Two side arms, 2,000 a year in all, carry a lamp's head from its nod axis; one sits on a servo's horn, the other on a free-running hub of the same shape. Taking the nod axis and the arm's inner face as datum, horn and hub are 13 mm across, stand 1 mm proud of that face and have three M2 threads on 4.5 mm radius. The head's neck lies flat against the same face from 21 to 48 mm, 23 mm wide, with M2.5 threads at 27 and 39 mm on the centre line, and a flange crosses at 48 mm. A round trim cap, 20 mm across and 3 mm thick, must hide the M2 screws, lie flush and come off again for service. The servo peaks at 1 N m, and the arm is in full view.

At 1 N m the neck's two screws, 12 mm apart, see 83 N each, so thickness is settled by the cap and the screw heads and not by strength. I take 6 mm of 6061: 3 mm for the cap's recess, 1 mm for the pilot that centres on the horn, and 2 mm of floor between them for countersunk M2 heads.

The boss is 25.6 mm across, which leaves a rim round the cap. A 15 mm wide arm blends into it and ends at 47.7 mm, just short of the flange. The M2.5 heads sink into 5 mm counterbores over 2.2 mm of metal. A 1.6 mm hole through the boss's end lets a pin lift the cap. The outer edges have a 2 mm chamfer; a shallow dish and a dot are ornament. Both arms are the same piece, milled from bar in two set-ups, with the pin's hole drilled in a jig.

CAD program (build123d, mm):

```python
"""Wrist cheek."""

import functools
import math
from build123d import *

CLEARANCE = {2: 2.4, 2.5: 2.9, 3: 3.4, 4: 4.5}
SINK = {2: 4.5, 2.5: 5.6, 3: 6.7, 4: 9}  # heads to ISO 10642
HEAD_BORE = {2: 4.2, 2.5: 5}  # heads to ISO 4762, with no less play than their shanks
DRILL_ANGLE = 140
SLIM = dict(half=7.5, tail=27, screws=(11.5, 4.3), horn=13, circle=4.5)
SLIM_SCREWS = (0, 120, 240)
PILOT_DEPTH = 1
CHEEK_T, CHEEK_R, CHEEK_HALF, CHEEK_L, CHEEK_BLEND, CHEEK_EDGE = 6, 12.8, 7.5, 47.7, 18, 2
CHEEK_SCREWS, CHEEK_DISH, CHEEK_SEAT, CHEEK_DOT = (27, 39), 10, 2.2, (19, 2, 1)  # the dot: place, diameter and depth
PRY_HOLE = (1.6, 5, 2.8)  # diameter, depth and height of the hole through which a pin lifts the cap
CAP_D = 20
CAP_T = 3
CAP_SEAM = 0.4
UP, DOWN = (Align.CENTER, Align.CENTER, Align.MIN), (Align.CENTER, Align.CENTER, Align.MAX)


def polar(r, angles, about=(0, 0)):
    return [(about[0] + r * math.cos(math.radians(a)), about[1] + r * math.sin(math.radians(a))) for a in angles]


def level(z):
    return Plane.XY.offset(z)


def slope(degrees):
    return math.tan(math.radians(degrees))


def point_depth(d):
    """Height of a drill's cone."""
    return d / 2 / slope(DRILL_ANGLE / 2)


def outline(corners, plane=Plane.XY):
    """A closed sketch through the corners, each rounded by its own radius."""
    turns = []
    for before, corner, after in zip(corners[-1:] + corners[:-1], corners, corners[1:] + corners[:1]):
        at, radius = Vector(corner[:2]), corner[2] if len(corner) > 2 else 0
        back, on = (Vector(before[:2]) - at).normalized(), (Vector(after[:2]) - at).normalized()
        half = math.radians(back.get_angle(on)) / 2
        reach = radius / math.tan(half)
        middle = at + (back + on).normalized() * (radius / math.sin(half) - radius) if radius else None
        turns.append((at + back * reach, middle, at + on * reach))
    with BuildSketch(plane) as sketch:
        with BuildLine():
            for (start, middle, end), following in zip(turns, turns[1:] + turns[:1]):
                if middle is not None:
                    ThreePointArc(start, middle, end)
                if (following[0] - end).length > 1e-6:
                    Line(end, following[0])
        make_face()
    return sketch.sketch


def section(corners):
    """Half the section of a round piece, as (radius, z)."""
    return outline(corners, Plane.XZ)


@functools.cache
def drilled(d, depth):
    """A blind hole, down from z = 0."""
    with BuildPart() as hole:
        revolve(section([(0, 0), (d / 2, 0), (d / 2, -depth), (0, -depth - point_depth(d))]))
    return hole.part


@functools.cache
def countersunk(d, depth):
    """A countersunk clearance hole, down from z = 0."""
    r, head = CLEARANCE[d] / 2, SINK[d] / 2
    with BuildPart() as hole:
        revolve(section([(0, 0), (head, 0), (r, r - head), (r, -depth), (0, -depth)]))
    return hole.part


@functools.cache
def dish(d):
    """The shallow cone round the arm's first M2.5 screw, down from z = 0."""
    with BuildPart() as cone:
        Cone(0, d / 2, point_depth(d), align=DOWN)
    return cone.part


WRIST_SCREWS = polar(SLIM["circle"], SLIM_SCREWS)


def cheek_outline():
    with BuildSketch() as sketch:
        Circle(CHEEK_R)
        Rectangle(CHEEK_L, 2 * CHEEK_HALF, align=(Align.MIN, Align.CENTER))
        fillet(sketch.vertices().filter_by_position(Axis.X, 1, CHEEK_R - 1), CHEEK_BLEND)
        fillet(sketch.vertices().group_by(Axis.X)[-1], CHEEK_EDGE + 1)
    return sketch.sketch


with BuildPart() as cheek:
    extrude(cheek_outline(), CHEEK_T)
    chamfer(cheek.edges().group_by(Axis.Z)[-1], CHEEK_EDGE)
    Cylinder(SLIM["horn"] / 2, PILOT_DEPTH, align=UP, mode=Mode.SUBTRACT)
    with Locations(level(CHEEK_T)):
        Cylinder(CAP_D / 2, CAP_T, align=DOWN, mode=Mode.SUBTRACT)
        Cone(CAP_D / 2, CAP_D / 2 + CAP_SEAM, CAP_SEAM, align=DOWN, mode=Mode.SUBTRACT)
        with Locations((CHEEK_DOT[0], 0)):
            add(drilled(*CHEEK_DOT[1:]), mode=Mode.SUBTRACT)
        with Locations((CHEEK_SCREWS[0], 0)):
            add(dish(CHEEK_DISH), mode=Mode.SUBTRACT)
        with Locations([(x, 0) for x in CHEEK_SCREWS]):
            CounterBoreHole(CLEARANCE[2.5] / 2, HEAD_BORE[2.5] / 2, CHEEK_T - CHEEK_SEAT)
    with Locations(level(CHEEK_T - CAP_T)), Locations(WRIST_SCREWS):
        add(countersunk(2, CHEEK_T), mode=Mode.SUBTRACT)
    with Locations((-CHEEK_R, 0, PRY_HOLE[2])):
        Cylinder(PRY_HOLE[0] / 2, PRY_HOLE[1], rotation=(0, 90, 0), align=UP, mode=Mode.SUBTRACT)

result = cheek.part
```
